- While a grinder's automatic feed is engaged, a flap must cover the two rapid-travel buttons. This part links the feed lever to the flap, so that they swing together through 20 degrees.
- Datum: the lever's pivot pin for this part, and the lever's outer face. The pin's shoulder is 8 mm in diameter and 3.2 mm long.
- An equal pin on the flap stands 205 mm straight above. The flap's outer face lies 48.4 mm further right.
- Lever and flap have equal, parallel arms of 55 mm. From the lowest position, both pins rise 16.5 mm and move back 9.6 mm.
- The feed box is in between: its side is 10 mm right of the lever's face, and its top is 138 mm above the lower pin.
- The lever's ball catch gives way at an estimated 20 N in this link.
- Some spray; 60 a year.

With equal arms, a link whose eyes are as far apart as the fixed pivots keeps lever and flap parallel. The eyes are therefore 205 mm apart, and the strap stays upright as it moves.

A flat strap cannot join two faces 48.4 mm apart with the box's corner between them. This one rises beside the box, folds across 14 mm above its top, and folds up again to the flap. The lowest position is the tightest, because the strap only rises from there.

It is cut by laser from 3 mm steel, 16 mm wide, and folded twice. The sheet leaves 0.2 mm of play on the 3.2 mm shoulders, so tight screws do not pinch it. The sideways step bends it with at most 20 N x 48 mm. Even at an eye, where 8 mm of width remains, that is about 80 MPa, well within mild steel. The eyes are reamed to 8 mm, since slack there would let the flap lag behind the lever.

The part in OpenSCAD (millimetres):

```openscad
// Interlock strap, in the machine's coordinates: x to the right, y to the back, z up.
// The datum, the lower pin's axis at the lever's outer face, is at [FEED_X[0] - 10, STRAP_Y, STRAP_Z].

$fn = 96;

FEED_X = [888, 1133];
FEED_Z = [1005, 1372];
TURRET_X = [932, 1084];
FEED_LEVER = [-204, 1215];
FLAP_Z = 1420;
LEVER_ANGLE = 20;
STRAP_ARM = 55;
FLAP_SHEET = 5;
FLAP_GAP = 0.6;
FLAP_SIDE = TURRET_X[0] - FLAP_GAP - FLAP_SHEET;
SHEET = 3;

function polar(r, angle, about = [0, 0]) = about + r * [cos(angle), sin(angle)];

STRAP_POS = polar(STRAP_ARM, 180 - LEVER_ANGLE, FEED_LEVER);
STRAP_Y = STRAP_POS[0];
STRAP_Z = STRAP_POS[1];
STRAP_TOP = STRAP_Z + FLAP_Z - FEED_LEVER[1];

low = FEED_X[0] - 10.1;
high = FLAP_SIDE - 0.1;
step_z = FEED_Z[1] + 14;
width = 16;
hole_d = 8;
end_margin = 9;  // from a hole's centre to the strap's end

// Points of an arc about a centre, from one angle to another.
function arc(about, r, start, end, steps = $fn / 4) =
    [for (i = [0 : steps]) polar(r, start + (end - start) * i / steps, about)];

// The strap's folded section, in x, z.
module section() {
    inner = SHEET;
    outer = inner + SHEET;
    lower_bend = [low + inner, step_z - inner];
    upper_bend = [high - outer, step_z + outer];
    polygon(concat(
        [[low, STRAP_Z - end_margin]],
        arc(lower_bend, inner, 180, 90),
        arc(upper_bend, outer, 270, 360),
        [[high, STRAP_TOP + end_margin], [high - SHEET, STRAP_TOP + end_margin]],
        arc(upper_bend, inner, 360, 270),
        arc(lower_bend, outer, 90, 180),
        [[low - SHEET, STRAP_Z - end_margin]]
    ));
}

module strap() {
    difference() {
        translate([0, STRAP_Y + width / 2, 0])
            rotate([90, 0, 0])
                linear_extrude(width) section();
        for (z = [STRAP_Z, STRAP_TOP])
            translate([low - 4, STRAP_Y, z])
                rotate([0, 90, 0])
                    cylinder(d = hole_d, h = high - low + 5);
    }
}

strap();
```
